Grass and stones from the cutter must be kept out of a belt drive under a mower's deck. Design the cover that closes it from below. The origin is the crankshaft's axis at the deck's underside, with x forward and depth downward.

- Two pulleys, 107 mm across, run at depths 4 to 24: one at x 0, the other adjustable from x -219 to -182. A bolt head under the latter reaches depth 37.
- A 40 mm hub passes down at x 0. The cutter turns below depth 52.5.
- The deck's round wall, inside radius 285, closes the rear.
- Generator bolt heads begin 67 mm off the centreline, at x -258 to -143.
- Four M6 studs stand 12 mm proud at x -90 and 15, 74 mm either side.

It must come off for belt changes. 600 a year.

The floor has to fit between the bolt head at depth 37 and the cutter at 52.5. I put it at 42 to 44, which leaves about 5 mm above and 8.5 mm below.

The guard is a pan of 2 mm DC01, laser cut and folded, since 600 a year don't pay for a pressing tool. It is 124 mm wide, so the pulleys clear its sides by 6.7 mm and the generator's bolt heads stay 5 mm outside.

The sides fold out into flanges only from x -105 to 30, where the studs are. Further back, flanges would meet the generator's bolts. Elsewhere the sides stop 1 mm under the deck.

The rear of the floor is cut to a 283 mm radius, 2 mm inside the deck's wall, which saves an end fold. The front is folded up. A 46 mm hole gives the hub 3 mm all round. Once the cutter and its hub are off, four nuts release the pan.

CAD program (CadQuery, mm):

```python
"""Belt guard. A pan under belt and pulleys; the deck's wall closes its rear end.
The origin is on the crankshaft's axis at the floor's lower face, depth 44, and z points up: the deck's underside is z = 44."""

import math
import cadquery as cq

SIDES = (1, -1)  # left, right
BEND_R = {2: 1.5, 3: 3, 4: 4, 5: 8, 6: 8}  # inside bend radius by sheet thickness
CLEAR = {3: 3.4, 4: 4.5, 5: 5.5, 6: 6.6, 8: 9, 10: 11, 12: 13.5, 16: 16.5, 20: 21}  # holes for screws
SKIN = 2
DECK_TOP = 200
DECK_T = 3
DECK_R = 288
BELT_GUARD_HALF = 62
BELT_GUARD_LOW = 153
BELT_GUARD_STUDS = (-90, 15)
STUD_Y = 74
CUTTER_BOSS = 40

STUD_HOLES = [(x, s * STUD_Y) for x in BELT_GUARD_STUDS for s in SIDES]

half, high, bend, reach = BELT_GUARD_HALF, DECK_TOP - DECK_T - BELT_GUARD_LOW, SKIN + BEND_R[SKIN], DECK_R - DECK_T - 2
back, front = 1 - math.sqrt(reach ** 2 - half ** 2), half - SKIN - 0.5
inner = BEND_R[SKIN]
flat = half - bend - 1  # half width of the floor's tail and of the front

# floor and sides
guard = (
    cq.Workplane("YZ", origin=(back, 0, 0))
    .moveTo(-half, high - 6)
    .lineTo(-half, bend)
    .tangentArcPoint((bend, -bend))
    .lineTo(half - bend, 0)
    .tangentArcPoint((bend, bend))
    .lineTo(half, high - 6)
    .lineTo(half - SKIN, high - 6)
    .lineTo(half - SKIN, bend)
    .tangentArcPoint((-inner, -inner))
    .lineTo(bend - half, SKIN)
    .tangentArcPoint((-inner, inner))
    .lineTo(SKIN - half, high - 6)
    .close()
    .extrude(flat - back)
)

# the floor follows the wall
corner = -math.sqrt(reach ** 2 - flat ** 2)
tail = (
    cq.Workplane("XY")
    .moveTo(back, -flat)
    .lineTo(corner, -flat)
    .threePointArc((-reach, 0), (corner, flat))
    .lineTo(back, flat)
    .close()
    .extrude(SKIN)
)

# front
front_wall = (
    cq.Workplane("XZ")
    .moveTo(half - bend - 2, 0)
    .lineTo(half - bend, 0)
    .tangentArcPoint((bend, bend))
    .lineTo(half, high - 1)
    .lineTo(half - SKIN, high - 1)
    .lineTo(half - SKIN, bend)
    .tangentArcPoint((-inner, -inner))
    .lineTo(half - bend - 2, SKIN)
    .close()
    .extrude(flat, both=True)
)
guard = guard.union(tail).union(front_wall)

start, end = BELT_GUARD_STUDS[0] - 15, BELT_GUARD_STUDS[1] + 15

# flange under the deck
flange = (
    cq.Workplane("YZ", origin=(start, 0, 0))
    .moveTo(STUD_Y + 11, high)
    .lineTo(half - SKIN + bend, high)
    .tangentArcPoint((-bend, -bend))
    .lineTo(half - SKIN, high - 8)
    .lineTo(half, high - 8)
    .lineTo(half, high - bend)
    .tangentArcPoint((inner, inner))
    .lineTo(STUD_Y + 11, high - SKIN)
    .close()
    .extrude(end - start)
)
guard = guard.union(flange).union(flange.mirror("XZ"))

# higher sides behind and ahead of the flanges
for x0, x1 in ((back, start - 2), (end + 2, front)):
    wall = (
        cq.Workplane("XY")
        .box(x1 - x0, SKIN, high - 1 - (bend + 1), centered=False)
        .translate((x0, half - SKIN, bend + 1))
    )
    guard = guard.union(wall).union(wall.mirror("XZ"))

holes = cq.Workplane("XY").pushPoints(STUD_HOLES).circle(CLEAR[6] / 2).extrude(high)
boss = cq.Workplane("XY").circle((CUTTER_BOSS + 6) / 2).extrude(high)

result = guard.cut(boss).cut(holes)
```
